- Lower half of a slide-in battery case for a toy quadcopter. The owner pulls the case out by hand, without tools, many times a week.
- Datum: the middle of the bay's front wall; y toward the tail, z up.
- Bay: 27.9 wide and 11.6 high at y 0, widening 0.55° on every side, open at the tail at about y 70.
- The bay's floor has a window 5.8 wide from y 60.9 to 64.8, and an open thumb notch 11 wide from y 66.7.
- Lid: meets the tray at z 0 for good. It has 1.5 mm holes at (±9.5, 4.1) and (±10.6, 69.5), and leaves 2.2 above a thumb's push.
- Cell: 8.5 x 25 x 40, y 10 to 50, with a small circuit board ahead of it. Nothing may press on it.
- Connector: 8 x 4, through the front at x 2, with a rim 0.6 wider all round from y 1.2 to 2.35. It is soldered to the circuit board, and is pushed on to two fixed pins as the case goes home.
- Release force: about 5 N.
- 100,000 a year.

A separate latch would need a spring and a pivot, so I cut one out of the tray's own floor. ABS is springy enough for that, and it welds to the lid.

The tongue is 15 mm wide, 1.2 thick and 20 long, and begins behind the cell, so it can bend inward without touching it. A web stands between them. A barb 1.1 mm high drops into the bay's window, and a thumb pad 2 mm high lies in the notch. To lift the barb 0.95 mm, the pad, 17.5 mm from the root, needs about 4.5 N. The root then sees 4.5 x 17.5 x 6 / (15 x 1.2²) = 22 MPa, which ABS bears repeatedly. But cracks would start there if the slots beside the tongue ended in sharp corners, so their ends are rounded to a radius of 0.5 mm.

The walls are 1 mm, with 0.15 mm of play in the bay and the same taper, so the case only fits closely when it is home. It stands about 5 mm out of the tail, with two ribs to grip. Four pegs, 1.4 mm across, find the lid's holes.

Each time the case goes home, the pins push the connector inward. With nothing behind it, it would press through the circuit board on the cell, which isn't allowed. So a rib 1.2 mm thick stands on the floor behind the connector's rim, from x -2.6 to 6.6 and y 2.4 to 3.6, up to z -2.1. It clears the connector's body by 0.1 mm and catches 0.5 mm of the rim. The cell is taped in with the rim held back against the rib, so that the push ends there. This rib alone would let the connector's top tip back, so I ask the lid's designer for its twin: as thick, at the same x and y, and down to z 2.1.

The model, in CadQuery:

```python
"""Battery tray. The brief's datum lies at y -22.5, z -11.5 here."""

import math
import cadquery as cq

BELLY_Z = -19
DRAFT = 0.6  # ribs, bosses and bores
BAY_Y = -22.5
BAY_Z = -11.5
BAY_W = 27.9
BAY_H = 11.6
BAY_DRAFT = 0.55
CASE_PLAY, CASE_END_Y, CASE_WALL = 0.15, 53, 1
CASE_CORNER_R, CASE_EDGE_R = 2, 1.5  # outside; one wall less inside
GRIP_Y, GRIP_T, GRIP_H = (50.2, 52.6), 1.2, 0.8  # ribs round the end that stands out of the tail
CELL_W = 25
CELL_L = 40
CELL_Y = -12.5
LATCH_Y = 29.5
LATCH_END_Y = 49.5
LATCH_W = 15
LATCH_T = 1.2
LATCH_GAP = 1
BARB_Y, BARB_L, BARB_H, BARB_W, NOTCH_Y, NOTCH_W, PAD_H = 42, 3.2, 1.1, 5, 44.2, 11, 2
LINK_W = 8
LINK_H = 4
LINK_X = 2  # off centre, so that a case put in upside down can't mate
SOCKET_RIM, STOP_Y = 0.6, -19.5  # the connector's rim, and the rib that backs it


def tan(degrees):
    return math.tan(math.radians(degrees))


def peg(d, tip, root, places):
    """Round bosses, d across at the level tip and growing with their draft toward the level root."""
    wide = d / 2 + (tip - root) * tan(DRAFT)
    cone = cq.Solid.makeCone(wide, d / 2, tip - root)
    return (
        cq.Workplane("XY", origin=(0, 0, root))
        .pushPoints(places)
        .eachpoint(lambda loc: cone.moved(loc), True)
    )


def web(half, y, thick, root, tip, x=0):
    """A rib across the case, with round ends and its middle at x."""
    return cq.Workplane("XY", origin=(x, y, root)).slot2D(2 * half, thick).extrude(tip - root, taper=DRAFT)


def case_floor(y):
    """Underside of the battery case."""
    return BAY_Z - BAY_H / 2 + CASE_PLAY - (y - BAY_Y) * tan(BAY_DRAFT)


def case_form(inset):
    """The lower half of the case as a solid block, its faces moved in by inset."""
    front, grow = BAY_Y + CASE_PLAY + inset, (CASE_END_Y - BAY_Y) * tan(BAY_DRAFT)
    half = BAY_W / 2 - CASE_PLAY - inset
    end = CASE_END_Y - inset
    plan = (
        cq.Sketch()
        .polygon([(-half, front), (half, front), (half + grow, end), (-half - grow, end), (-half, front)])
        .vertices()
        .fillet(CASE_CORNER_R - inset)
    )
    y0, y1 = BAY_Y - 1, CASE_END_Y + 1
    profile = (
        cq.Workplane("YZ")
        .polyline([(y0, case_floor(y0) + inset), (y1, case_floor(y1) + inset), (y1, BAY_Z + 1), (y0, BAY_Z + 1)])
        .close()
        .extrude(BAY_W, both=True)
    )
    return (
        cq.Workplane("XY", origin=(0, 0, BAY_Z))
        .placeSketch(plan)
        .extrude(-BAY_H, taper=DRAFT)
        .intersect(profile)
        .faces("<Z")
        .edges()
        .fillet(CASE_EDGE_R - inset)
    )


CASE_PEGS = [(s * x, y) for s in (-1, 1) for x, y in ((9.5, -18.4), (10.6, 47))]

deep = BAY_Z - BAY_H
inside = (
    web(CELL_W / 2 - 2, CELL_Y + CELL_L + 1.2, 1.2, deep, BAY_Z - 2)
    # keeps the pins' push on the connector off the cell
    .union(web(LINK_W / 2 + SOCKET_RIM, STOP_Y, 1.2, BAY_Z - BAY_H / 2, BAY_Z - LINK_H / 2 - 0.1, LINK_X))
    .union(peg(3.7, BAY_Z, deep, CASE_PEGS))
    .intersect(case_form(CASE_WALL / 2))
)

grip = (
    cq.Workplane("XY", origin=(0, 0, BAY_Z))
    .pushPoints([(0, y) for y in GRIP_Y])
    .slot2D(BAY_W + 2 * ((CASE_END_Y - BAY_Y) * tan(BAY_DRAFT) - CASE_PLAY + GRIP_H), GRIP_T)
    .extrude(case_floor(CASE_END_Y) + 0.2 - BAY_Z, taper=DRAFT)
)

tray = case_form(0).union(grip).cut(case_form(CASE_WALL)).union(inside)

# round the roots of the ribs and bosses on the floor
mid_y = (BAY_Y + CASE_END_Y) / 2
floor = tray.faces(cq.selectors.NearestToPointSelector((0, mid_y, case_floor(mid_y) + CASE_WALL))).val()
roots = [edge for wire in floor.innerWires() for edge in wire.Edges()]
tray = tray.newObject(roots).fillet(CASE_WALL / 4)

# the battery connector's opening
tray = tray.cut(cq.Workplane("XY", origin=(LINK_X, BAY_Y + 1, BAY_Z)).box(LINK_W, 4, LINK_H))
tray = tray.union(peg(1.4, BAY_Z + 1.6, BAY_Z - 0.1, CASE_PEGS))

# the latch: a tongue cut free in the floor, with a barb and a thumb pad
inner, outer = LATCH_W / 2, LATCH_W / 2 + LATCH_GAP
tongue_end = LATCH_END_Y - 0.1
slots = (
    cq.Workplane("XY", origin=(0, 0, BELLY_Z))
    .polyline([
        (-outer, LATCH_Y), (-inner, LATCH_Y), (-inner, tongue_end), (inner, tongue_end),
        (inner, LATCH_Y), (outer, LATCH_Y), (outer, tongue_end + LATCH_GAP), (-outer, tongue_end + LATCH_GAP),
    ])
    .close()
    .extrude(3.2)
    .edges("|Z")
    .edges("<Y")
    .fillet(LATCH_GAP / 2 - 0.01)  # round ends, so that the root doesn't crack
)
tray = tray.cut(slots)

for width, ramp in (
    (LATCH_W, [(LATCH_Y - 0.5, 0.3), (LATCH_Y - 0.5, LATCH_T), (tongue_end, LATCH_T), (tongue_end, 0.3)]),
    (BARB_W, [(BARB_Y - BARB_L, 0.02), (BARB_Y - 0.5, -BARB_H), (BARB_Y, -BARB_H), (BARB_Y, 0.3), (BARB_Y - BARB_L, 0.3)]),
    (NOTCH_W - 2, [(NOTCH_Y + 0.6, 0.3), (NOTCH_Y + 1, -PAD_H), (LATCH_END_Y - 0.8, -PAD_H), (LATCH_END_Y - 0.5, 0.3)]),
):
    tray = tray.union(
        cq.Workplane("YZ")
        .polyline([(y, case_floor(y) + dz) for y, dz in ramp])
        .close()
        .extrude(width / 2, both=True)
    )

result = tray
```
